A thumb latch holds a 250 A switchgear drawer in three positions. Measured back from the cabinet's front frame and up from the shelf, the lever turns on a 6 mm journal, 3.4 long, 40 back and 24 up. With the drawer home, a slot 14 long in the 1.5 mm shelf lies 135 back; two more lie 35 and 55 nearer the front. The tray's floor, 6 to 8 up, is slotted for the lever. A coil spring, 8 across and 6.4 inside, stands on it 8 back and pushes up with 11 N at 22 up. The thumb button is glued on 28 up, 46 in front of the frame. Pulling the drawer with 150 N mustn't release it. The breaker's bolt, 60.8 to 63.8 back, has its underside 114.5 up and drops 10 to switch on; a lifted latch must block it. We need 1,200 yearly.

Pressing the front down should lift the rear, so one flat lever does it all: nose, spring seat, tooth and blocking arm. It is 3 mm S355, which leaves 0.4 mm on the journal.

The tooth is 10 wide and reaches 6.5 below the shelf's top. Its faces are raked by 16°, because the line from the pivot to the slot falls by about 15°. A pull on the drawer therefore runs through the pivot and can't lift the tooth. Turning the lever 5° raises the tip by about 8 mm, clear of the shelf; a toe 2 mm above the tray's floor then stops it. A 3 mm prong keeps the spring in place.

The arm stands 65 to 80 back, just behind the bolt. The same 5° tips it forward by nearly 8 mm, under the bolt. Its top is rounded about the pivot with a radius of 92, so it fits beneath.

The outline is laser-cut, tumbled and zinc plated.

The model, in CadQuery:

```python
"""Short latch lever."""

from math import radians, tan
import cadquery as cq

T = 2
THIN = 1.5
FACE = -25
TRAY_Z = 6
DECK = TRAY_Z + T
THROW = 5
BLOCKER_Y, BLOCKER_R, BOLT_WING = (65, 80), 92, 114.5  # the latch lever's upright arm, and the underside of the raised bolt's wing
LATCH_T = 3
LATCH_PIVOT = (40, 24)
LATCH_TOOTH = 135
LATCH_SPRING_Y = 8
TOOTH_W = 10
TOOTH_TIP = -6.5
TOOTH_RAKE = 16
PIVOT_HOLE = 6.2
LATCH_SEAT = 22
NOSE = 6
BUTTON = (12.5, 26)
BUTTON_AT = (FACE + 1, 28)
BOTH = (-1, 1)


def round_corners(body, corners):
    """Fillet the edges along x that pass through corners (y, z, radius)."""
    for v, w, r in corners:
        body = body.edges(cq.selectors.NearestToPointSelector((0, v, w))).fillet(r)
    return body


y, seat, tip, (front, back) = LATCH_TOOTH, LATCH_SPRING_Y, BUTTON_AT[0] - BUTTON[1] + 4, BLOCKER_Y
tooth = [
    (y + s * TOOTH_W / 2 + (z + THIN / 2) * tan(radians(TOOTH_RAKE)), z)
    for s, z in ((-1, 15), (-1, TOOTH_TIP), (1, TOOTH_TIP), (1, DECK))
]
low, high = (BUTTON_AT[1] + s * NOSE / 2 for s in BOTH)

lever = (
    cq.Workplane("YZ")
    .polyline([
        (tip, high), (tip, low), (-18, low), (-2, LATCH_SEAT),
        (seat - 1.5, LATCH_SEAT), (seat - 1.5, DECK - 1), (seat + 1.5, DECK - 1), (seat + 1.5, LATCH_SEAT),
        (16, LATCH_SEAT), (16, DECK + 2.05), (22, DECK + 2.05), (28, 15),
        *tooth, (y + 18, DECK), (y + 18, 25), (back, 33), (20, 33), (-8, high),
    ])
    .close()
    .extrude(LATCH_T / 2, both=True)
)
lever = round_corners(lever, [
    (seat - 1.5, DECK - 1, 1), (seat + 1.5, DECK - 1, 1),
    (*tooth[0], 2), (*tooth[1], 1), (*tooth[2], 1),
    (y + 18, 25, 3),
])

arm = (
    cq.Workplane("YZ")
    .polyline([(46, 28), (back, 28), (back, BOLT_WING), (front, BOLT_WING), (front, BOLT_WING - 3 * THROW)])
    .close()
    .extrude(LATCH_T / 2, both=True)
)
arm = round_corners(arm, [(front, BOLT_WING - 3 * THROW, 8)])
arm = arm.intersect(cq.Workplane("YZ").center(*LATCH_PIVOT).circle(BLOCKER_R).extrude(LATCH_T, both=True))

pivot = cq.Workplane("YZ").center(*LATCH_PIVOT).circle(PIVOT_HOLE / 2).extrude(2, both=True)

result = lever.union(arm).cut(pivot)
```
